Each drive wheel of an indoor robot trails on a sprung arm. This part is the arm's hinge on the drive's mounting plate, a flat 5 mm steel plate. We need 200 a year, the same for left and right.

- Hinge axis: level, 25 mm above the plate's top face.
- Pin: a shoulder screw, shoulder 10 mm in diameter and 50 mm long, with an M8 thread and nut.
- Arm: 46.5 mm wide over its bush flanges. It must swing freely by about 6° down and 2° up, with little side play.
- The arm's floor passes 18 mm below the hinge axis.
- Loads at the pin: about 110 N vertical, 50 N fore and aft or sideways, and a rolling moment of up to 17 N m from the wheel beside the arm.

Two ears and a floor in one bent strip keep both pin holes on one piece, so I use a U of 3 mm S235, laser-cut, folded and welded to the plate.

The ears stand 47 mm apart inside, which leaves the arm 0.5 mm of side play. One ear has a 10.1 mm hole for the shoulder, the other an 8.2 mm hole for the thread. The shoulder passes the first ear and stops against the inside of the second: 47 + 3 = 50 mm. Tightening the nut therefore clamps one ear only and cannot pinch the arm.

The strip is 30 mm wide and rises 15 mm above the axis, so each hole's centre is 15 mm from every free edge. Its floor lies 4 mm under the arm's. Sideways, one ear bends with 50 × 22/(30 × 3²/6) = 24 MPa. The moment adds 17/0.05 = 340 N up or down in each.

The model, in build123d:

```python
"""Pivot bracket, at the robot's own heights: the plate's top face is at z = 30, and the hinge axis runs along X at z = 55.
Many of the values and tables below belong to other parts of the robot."""

import math
from collections import namedtuple
from functools import cache
from build123d import *

ADD = Mode.ADD
CUT = Mode.SUBTRACT
SIDES = (-1, 1)
FAR = 2000


def about(size, middle=0):
    return middle - size / 2, middle + size / 2


def polar(r, angle):
    return r * math.cos(math.radians(angle)), r * math.sin(math.radians(angle))


def bolt_circle(d):
    return [polar(d / 2, 45 + 90 * k) for k in range(4)]


def corners(across, along, middle=(0, 0)):
    return [(middle[0] + i * across / 2, middle[1] + j * along / 2) for i in SIDES for j in SIDES]


def both_sides(points):
    return [*points, *[(-x, *rest) for x, *rest in reversed(points) if x]]


def facing(origin, way, x=None):
    """The place at origin whose +Z points that way."""
    return Plane(Vector(origin), x_dir=x, z_dir=Vector(way)).location


SKIRT_ROWS = ((35, 278, -290, 292, -146, 2.7, 2.1), (60, 294, -296, 299, -150, 2.7, 2.05), (90, 298, -294, 299, -152, 2.7, 1.95), (125, 286, -281, 286, -148, 2.6, 1.9),
              (165, 253, -255, 246, -134, 2.5, 1.95), (205, 213, -215, 201, -110, 2.4, 1.95), (250, 176, -170, 160, -78, 2.3, 2.1), (310, 145, -125, 122, -44, 2.3, 2.2),
              (390, 128, -99, 102, -20, 2.4, 2.4), (500, 123, -90, 96, -6, 2.4, 2.5), (660, 129, -91, 97, 2, 2.4, 2.6), (800, 136, -94, 99, 6, 2.4, 2.7),
              (975, 143, -98, 101, 8, 2.4, 2.8))
SKIRT_BOTTOM = SKIRT_ROWS[0][0]
STRIP_SCREWS = 64
STRIP = (80, 12, 4)
MIDDLE = 8  # y of the spine, the shoulder axes, the neck and the seam between chest and back
TORSO_WALL = 2.5
SHOULDER_Z = 1226
BACK_FLAT = 98
TABLET_DEPTH = 28
TABLET_Y = -121
TABLET_Z = 1177
TABLET_TILT = 6
TABLET_PLACE = Pos(0, TABLET_Y, TABLET_Z) * Rot(90 - TABLET_TILT, 0, 0) * Pos(0, 0, -TABLET_DEPTH)
LIP_SCREWS = both_sides([(38, 1004)])
BACK_POST = 65
HORN_CIRCLE = 16
IDLER_FLANGE = 4.5
HORN_PLATE_T = 3
PLATE_T, SHEET_T, TRAY_T = 5, 3, 1.5
AXLE_Y = -12
WHEEL_D = 180
BASE_BOTTOM = SKIRT_BOTTOM - PLATE_T
DRIVE_SCREWS = [(x, AXLE_Y + y) for x, y in ((67, -53), (120, -129), (156, 64), (67, 64))]
CASTOR_H = 70
CASTOR_BOLTS = 48
CASTOR_ROOM = 102
MOTOR_FACE = 162
MOTOR_SQUARE = 80
HUB_FLANGE_T = 8
HUB_CIRCLE = 48
PIVOT_Y, PIVOT_Z, PIVOT_D, PIVOT_L, PIVOT_THREAD, PIVOT_EAR = AXLE_Y - 103, 55, 10, 50, (8, 13), 15  # ISO 7379 shoulder screw; a like one guides the spring
BUSH_D = 12
SWING_W = 44.5
SWING_FLOOR = 40
SWING_X, SWING_TAIL, SWING_EDGES = MOTOR_FACE + SHEET_T - SWING_W / 2, AXLE_Y + MOTOR_SQUARE / 2 + 1, (BASE_BOTTOM + 14, (WHEEL_D + MOTOR_SQUARE) / 2 + 1)
BATTERY = (160, 96, 76)
TRAY_LIP = 14
DECK_Z = 135
VOICE = (46, 56, 22)
SCANNER_Y = -205
SCANNER_Z = 74
SCANNER_FEET = ((-57, 0), (57, 0))
SPINE_TOP = 978
FLANGE_TAPS = corners(96, 28)
FLANGE_HOLES = corners(50, 72)
BEAM_HOLES = corners(76, 68)
DECK_LUG_HOLES = corners(60, 80)
FRAME_X, FRAME_TOE, FRAME_W, FRAME_TOP, BEAM_SCREWS = 118, 16, 90, 1276, [(MIDDLE + y, 1259) for y in about(72)]
BRACKET_W, BRACKET_LAP = 92, 26
TRAY_FACE, TRAY_LIP_TOP, TRAY_STEP = BACK_FLAT - TORSO_WALL - BACK_POST, 1014, (62, 1222)  # the body board looks at the back cover; the step clears the neck's drive
CHASSIS_BOARD = (170, 110)
BODY_BOARD = (150, 100)
BODY_BOARD_Z = 1066
BOARD_POST = 7
BOARD_HOLES = {CHASSIS_BOARD: [(x, y) for x in (-80, 0, 80) for y in about(100)], BODY_BOARD: both_sides([(0, -45), (70, -45), (70, 0), (70, 45), (0, 45)])}
DECK_TOP = DECK_Z + SHEET_T
VOICE_PLACE = Pos(84, MIDDLE, SPINE_TOP + SHEET_T)
BODY_PLACE = facing((0, TRAY_FACE + BOARD_POST, BODY_BOARD_Z), (0, 1, 0), (-1, 0, 0))
HOUSING_CIRCLE = 56
PINION_STUD = 8
SWING_PLACES = {side: facing((side * FRAME_X, MIDDLE, SHOULDER_Z), (side, 0, 0), (0, side, 0)) for side in SIDES}
PAN_PLACE = Pos(0, MIDDLE, FRAME_TOP) * Rot(0, 0, 90)
Fold = namedtuple("Fold", "plane line width t")


def channel(half, top, foot):
    return [(-half, foot), (-half, top), (half, top), (half, foot)]


def behind_tablet(rise):
    spot = (TABLET_PLACE * Pos(0, rise, -TORSO_WALL - SHEET_T / 2)).position
    return spot.Y, spot.Z


FRAME_FLOOR, UNDER_BEAM = SPINE_TOP + 1.5 * SHEET_T, FRAME_TOP - 1.5 * SHEET_T
BRIDGE_TOP, FOOT_LINE, SWING_LINE = CASTOR_H + SHEET_T, BASE_BOTTOM - SHEET_T / 2, channel((SWING_W - SHEET_T) / 2, SWING_FLOOR - SHEET_T / 2, SWING_EDGES[1])
FOLDS = {
    **{f"{name} swing arm": Fold(Plane.XZ.offset((PIVOT_EAR - PIVOT_Y - SWING_TAIL) / 2), [(x + side * SWING_X, z) for x, z in SWING_LINE], SWING_TAIL - PIVOT_Y + PIVOT_EAR, SHEET_T)
       for side, name in zip(SIDES, ("Right", "Left"))},
    "Pivot bracket": Fold(Plane.XZ, channel(PIVOT_L / 2, BASE_BOTTOM + SHEET_T / 2, PIVOT_Z + PIVOT_EAR), 2 * PIVOT_EAR, SHEET_T),
    "Castor bridge": Fold(Plane.XZ, channel(CASTOR_ROOM / 2 + 5.5, BRIDGE_TOP - SHEET_T / 2, SKIRT_BOTTOM), 70, SHEET_T),
    "Scanner bracket": Fold(Plane.XZ, [(-66, FOOT_LINE), *channel(42, SCANNER_Z - SHEET_T / 2, FOOT_LINE), (66, FOOT_LINE)], 60, SHEET_T),
    "Battery tray": Fold(Plane.YZ, channel(BATTERY[1] / 2 + 1.5 * TRAY_T, TRAY_T / 2, TRAY_LIP), BATTERY[0] - 10, TRAY_T),
    "Torso side": Fold(Plane.XZ.offset(-MIDDLE), [(FRAME_TOE, SPINE_TOP + SHEET_T / 2), *channel(FRAME_X - SHEET_T / 2, SPINE_TOP + SHEET_T / 2, FRAME_TOP - 6)[2:]], FRAME_W, SHEET_T),
    "Shoulder beam": Fold(Plane.XZ.offset(-MIDDLE), channel(FRAME_X - 1.5 * SHEET_T, FRAME_TOP - SHEET_T / 2, FRAME_TOP - 25), FRAME_W, SHEET_T),
    "Tablet bracket": Fold(Plane.YZ, [(MIDDLE - BRACKET_LAP, FRAME_FLOOR), (-72, FRAME_FLOOR), behind_tablet(-52), behind_tablet(52), (-52, UNDER_BEAM), (MIDDLE - BRACKET_LAP, UNDER_BEAM)], BRACKET_W, SHEET_T),
    "Board tray": Fold(Plane.YZ, [*((BACK_FLAT - TORSO_WALL - SHEET_T / 2, z) for z in (TRAY_LIP_TOP, FRAME_FLOOR)), *((TRAY_FACE - SHEET_T / 2, z) for z in (FRAME_FLOOR, TRAY_STEP[1])),
                                  TRAY_STEP, (TRAY_STEP[0], UNDER_BEAM), (MIDDLE + BRACKET_LAP, UNDER_BEAM)], BODY_BOARD[0] + 4, SHEET_T)}


def taps(d, depth, spots, way=(0, 0, -1), at=Location()):
    """Tapped holes: (size, where each begins, where it ends)."""
    return [(d, (at * Pos(spot)).position, (at * Pos(Vector(spot) + Vector(way) * depth)).position) for spot in spots]


def level(spots, z, middle=(0, 0)):
    return [(x + middle[0], y + middle[1], z) for x, y in spots]


def case_screws(size):
    return [(0, y) for y in about(size[1] + 12)]


TAPS = {
    "Base plate": taps(5, PLATE_T, level(SCANNER_FEET, SKIRT_BOTTOM, (0, SCANNER_Y))) + taps(5, PLATE_T, level(both_sides(DRIVE_SCREWS), SKIRT_BOTTOM)),
    "Horn plate": taps(4, HORN_PLATE_T, [(0, 0, HORN_PLATE_T)]),
    "Pinion stud": taps(6, PINION_STUD, [(0, 0, PINION_STUD)]),
    "Spine flange": taps(5, PLATE_T, level(FLANGE_TAPS, PLATE_T)),
    "Charging strip": taps(4, STRIP[2], [(x, 0, 0) for x in about(STRIP_SCREWS)], (0, 0, 1)),
    "Wheel hub": taps(5, HUB_FLANGE_T, level(bolt_circle(HUB_CIRCLE), 0), (0, 0, 1)),
    "Idler hub": taps(3, IDLER_FLANGE, level(bolt_circle(HORN_CIRCLE), 0), (0, 0, 1))}
NUTS = {  # the 3 mm sheet has a self-clinching nut behind each screw hole
    "Castor bridge": taps(6, SHEET_T, level(corners(CASTOR_BOLTS, CASTOR_BOLTS), BRIDGE_TOP - SHEET_T), (0, 0, 1)),
    "Deck": taps(6, SHEET_T, level(DECK_LUG_HOLES, DECK_TOP, (0, MIDDLE))),
    "Torso side": taps(4, SHEET_T, level(FLANGE_HOLES[2:], SPINE_TOP + SHEET_T, (0, MIDDLE))) + taps(4, SHEET_T, level(bolt_circle(HOUSING_CIRCLE), 0), at=SWING_PLACES[1])
    + taps(4, SHEET_T, level(case_screws(VOICE), 0), at=VOICE_PLACE),
    "Shoulder beam": taps(4, SHEET_T, level(bolt_circle(HOUSING_CIRCLE), 0), at=PAN_PLACE)
    + [hole for side in SIDES for hole in taps(4, SHEET_T, [(side * (FRAME_X - SHEET_T), y, z) for y, z in BEAM_SCREWS], (-side, 0, 0))],
    "Tablet bracket": taps(4, SHEET_T, level(BEAM_HOLES[::2], FRAME_TOP - SHEET_T, (0, MIDDLE))),
    "Board tray": taps(4, SHEET_T, level(BEAM_HOLES[1::2], FRAME_TOP - SHEET_T, (0, MIDDLE))) + taps(4, SHEET_T, [(x, BACK_FLAT - TORSO_WALL, z) for x, z in LIP_SCREWS], (0, -1, 0))}
REAMED = {f"{name} swing arm": taps(BUSH_D, SHEET_T, [(side * x, PIVOT_Y, PIVOT_Z) for x in about(SWING_W - SHEET_T, SWING_X - SHEET_T / 2)], (side, 0, 0)) for side, name in zip(SIDES, ("Right", "Left"))}
CLINCH, STANDOFF_D = {4: (5.4, 7.9, 2), 6: (8.7, 11, 4)}, 4.2  # nuts: hole, diameter, height; hole of an M3 standoff
CLINCH_HOLES = {piece: [(CLINCH[d][0], a, b) for d, a, b in nuts] for piece, nuts in NUTS.items()}
for piece, size, at in (("Board plate", CHASSIS_BOARD, Pos(0, 0, SHEET_T + BOARD_POST)), ("Board tray", BODY_BOARD, BODY_PLACE)):
    CLINCH_HOLES[piece] = CLINCH_HOLES.get(piece, []) + taps(STANDOFF_D, SHEET_T, level(BOARD_HOLES[size], -BOARD_POST), at=at)


def rod(d, a, b, mode=ADD):
    way = Vector(b) - Vector(a)
    add(Solid.make_cylinder(d / 2, way.length, Plane(Vector(a), z_dir=way)), mode=mode)


def bore(d, a, b):
    rod(d, a, b, CUT)


def outline(points):
    """A face from (x, y, corner radius) points."""
    with BuildSketch() as shape:
        Polygon(*[p[:2] for p in points], align=None)
        for x, y, r in points:
            if r:
                fillet(shape.vertices().sort_by_distance((x, y, 0))[0], r)
    face = shape.sketch.face()
    return face if face.normal_at().Z > 0 else -face


def tapped(piece):
    for d, a, b in TAPS.get(piece, []) + CLINCH_HOLES.get(piece, []) + REAMED.get(piece, []):
        bore(d, a, b)


def folded(piece):
    """A strip that is bent along its middle line, with an inside radius of one thickness."""
    plane, line, width, t = FOLDS[piece]
    points = [Vector(p) for p in line]
    ways = [(b - a).normalized() for a, b in zip(points, points[1:])]
    edges = {side: [] for side in SIDES}
    for p, a, b in zip(points, [ways[0], *ways], [*ways, ways[-1]]):
        mitre, turn = Vector(-a.Y - b.Y, a.X + b.X) / (1 + a.dot(b)), a.cross(b).Z
        for side in SIDES:
            q = p + mitre * (side * t / 2)
            edges[side].append((q.X, q.Y, 0 if abs(turn) < 1e-6 else t if turn * side > 0 else 2 * t))
    extrude(plane * outline(edges[1] + edges[-1][::-1]), width / 2, both=True)
    tapped(piece)


@cache
def make_pivot_bracket():
    with BuildPart() as bracket:
        folded("Pivot bracket")
        bore(PIVOT_D + 0.1, (0, 0, PIVOT_Z), (FAR, 0, PIVOT_Z))
        bore(PIVOT_THREAD[0] + 0.2, (0, 0, PIVOT_Z), (-FAR, 0, PIVOT_Z))
    return bracket.part


result = make_pivot_bracket()
```
